The moving iron of a small AC solenoid opens an air seat at its front and shuts a vent at its rear. Distances run from its front face at rest.

- Slides 0.6 mm in a 7.2 mm tube, until it meets the iron pole face at 16.6.
- Front seat: 1.2 mm tip at 0.4, closed by a rubber disc 3.6 x 1.5 mm, squeezed 0.1.
- Vent nozzle: up to 1.4 mm thick, standing 0.75 mm out of the pole face. A rubber disc 2.4 x 1.5 mm must shut it after 0.25 mm of lift, then give way. Its spring is 2.3 mm outside and 12.3 mm long.
- Return spring: 8.3 mm outside, 7.4 inside, about 1 N at 3.4 mm long, round the part in front of the tube, whose mouth at 4.2 it pushes against.
- A hand cam lifts the front face, sometimes only beyond 4.15 mm off the axis; the chamber there is 9 mm wide.
- Air must pass from front to vent.
- No oil; continuous AC.

It has to carry flux and resist moist air, so it is turned from annealed 430, a magnetic stainless. The body is 7.1 mm in the 7.2 mm tube. A PTFE film on the sides lets it slide dry, but the pole face stays bare, because any gap there makes an AC magnet buzz.

A rim 8.5 mm wide and 0.8 mm thick carries the return spring and gives the hand cam something to lift.

Both discs and the vent spring load from the front into one stepped bore. The vent disc rests behind a 0.4 mm wall with a 1.8 mm hole, wide enough for the nozzle. That puts its face 0.25 mm from the nozzle. The seat disc follows, and a 0.3 mm lip is staked over it.

Two milled flutes, 1.5 mm wide and 0.5 mm deep, pass the air. They stop short of the rim, so the cam always meets whole metal.

The model, in CadQuery:

```python
"""Plunger. The vent pad, its spring and the seat pad go in at the rim end, where a lip is staked over them."""

import cadquery as cq

PLUNGER_D = 7.1
PLUNGER_L = 16
RIM_D = 8.5
RIM_T = 0.8
FLUTE_W = 1.5
FLUTE_R = 3.05
FLUTE_AT = 2
PAD_D, PAD_T, LIP_D, LIP_T = 3.6, 1.5, 3, 0.3
PLUNGER_BORE = 2.6
POLE_HOLE = 1.8
POLE_T = 0.4

rim = cq.Workplane("XY").circle(RIM_D / 2).extrude(RIM_T)
bore = (
    cq.Workplane("XZ")
    .polyline([
        (0, 0),
        (LIP_D / 2, 0),
        (LIP_D / 2, LIP_T),
        (PAD_D / 2, LIP_T),
        (PAD_D / 2, LIP_T + PAD_T),
        (PLUNGER_BORE / 2, LIP_T + PAD_T),
        (PLUNGER_BORE / 2, PLUNGER_L - POLE_T),
        (POLE_HOLE / 2, PLUNGER_L - POLE_T),
        (POLE_HOLE / 2, PLUNGER_L),
        (0, PLUNGER_L),
    ])
    .close()
    .revolve(360, (0, 0, 0), (0, 1, 0))
)

plunger = (
    cq.Workplane("XY")
    .circle(PLUNGER_D / 2)
    .extrude(PLUNGER_L)
    .faces(">Z")
    .edges()
    .chamfer(0.1)
    .union(rim)
    .cut(bore)
)

for side in (1, -1):  # air flutes; they leave the rim whole for the hand cam
    flute = (
        cq.Workplane("XZ", origin=(0, -side * FLUTE_R, PLUNGER_L))
        .slot2D(2 * (PLUNGER_L - FLUTE_AT) + FLUTE_W, FLUTE_W, 90)
        .extrude(side * RIM_D)
    )
    plunger = plunger.cut(flute)

result = plunger
```
